- Each piston of an air actuator has a toothed rack that the pinion pushes outward. This pad backs the rack and slides on the cylinder's wall.
- Datum: the cylinder's axis.
- Wall: 31.5 mm radius, anodised aluminium, greased.
- Seat on the rack's back: flat, 12.9 mm wide at the pad's middle, 28.47 mm from the axis at the pad's middle, leaning 0.8° along the rack.
- Two holes in the seat, 3 mm in diameter and 3.5 deep, 8 mm apart along the rack, drilled square to the cylinder's axis and not to the leaning seat.
- Load: up to 1.8 kN outward at 8 bar. The pinion's teeth press the rack outward with 0.9 kN; they also take the piston's 2.5 kN at 12 mm from the axis, which tilts the piston and adds to the load.
- Motion: 19 mm strokes, greased for life.
- Quantity: 4,000 a year, two in each actuator.

Aluminium on aluminium would gall, so a low-friction plastic goes between. Acetal slides well on a greased anodised wall and moulds accurately, and 4,000 a year pays for a small tool.

The pad is 14 mm long and 12 mm across, within the seat. The piston tilts about its guide ring, 42 mm from the pad's middle. The load is greatest when air pushes the piston in from its outer end, where the teeth bear 49 mm from the ring: (0.91 × 49 + 2.49 × 12) / 42 = 1.8 kN. Once the pad has bedded in, the pressure is 1,800 / 168 = 10.7 MPa, which acetal stands at these short strokes.

Its outer face is curved to a radius of 31.4 mm from the cylinder's axis. This spreads the load over the pad's width and leaves 0.1 mm of play at the middle, where the pad is 2.9 mm thick. Because the seat leans, one end all but touches the wall and beds in first.

Two pegs, 2.95 mm in diameter and 3 long, push into the holes and carry the drag. They stand 0.8° askew in them, which takes 3 × tan 0.8° = 0.04 of their 0.05 mm of play. Nothing else is needed, as the wall keeps the pad in place. The sides have 1° of draft.

The model, in OpenSCAD:

```openscad
// Rack pad. Acetal shoe behind the rack. Origin on the seat at the pad's middle,
// 28.47 mm from the cylinder's axis; x runs along the rack, z points to the cylinder's wall.

$fn = 96;

MOULD_DRAFT = 1;
BORE_D = 63;
RACK_DRAFT = 0.8;
SHOE = [24, 29, 14];
PAD_AT = -38;
PAD_SIZE = [12, 14];
PAD_PEG = [3, 3, 8];  // peg: diameter, length, spacing
PAD_SEAT = SHOE[1] + PAD_AT * tan(RACK_DRAFT);
PAD_H = 4;
PAD_CORNER = 1;
eps = 0.01;

// Rounded block on z = 0, narrowing upwards by the draft.
module drafted_block(size, r, h, draft) {
    hull()
        for (x = [-1, 1], y = [-1, 1])
            translate([x * (size[0] / 2 - r), y * (size[1] / 2 - r), 0])
                cylinder(r1 = r, r2 = r - h * tan(draft), h = h);
}

module pad() {
    intersection() {
        drafted_block([PAD_SIZE[1], PAD_SIZE[0]], PAD_CORNER, PAD_H, MOULD_DRAFT);
        translate([0, 0, -PAD_SEAT])
            rotate([0, 90, 0])
                cylinder(r = BORE_D / 2 - 0.1, h = 2 * PAD_SIZE[1], center = true, $fn = 360);
    }
    for (s = [-1, 1])
        translate([s * PAD_PEG[2] / 2, 0, -PAD_PEG[1]])
            cylinder(d = PAD_PEG[0] - 0.05, h = PAD_PEG[1] + eps);
}

pad();
```
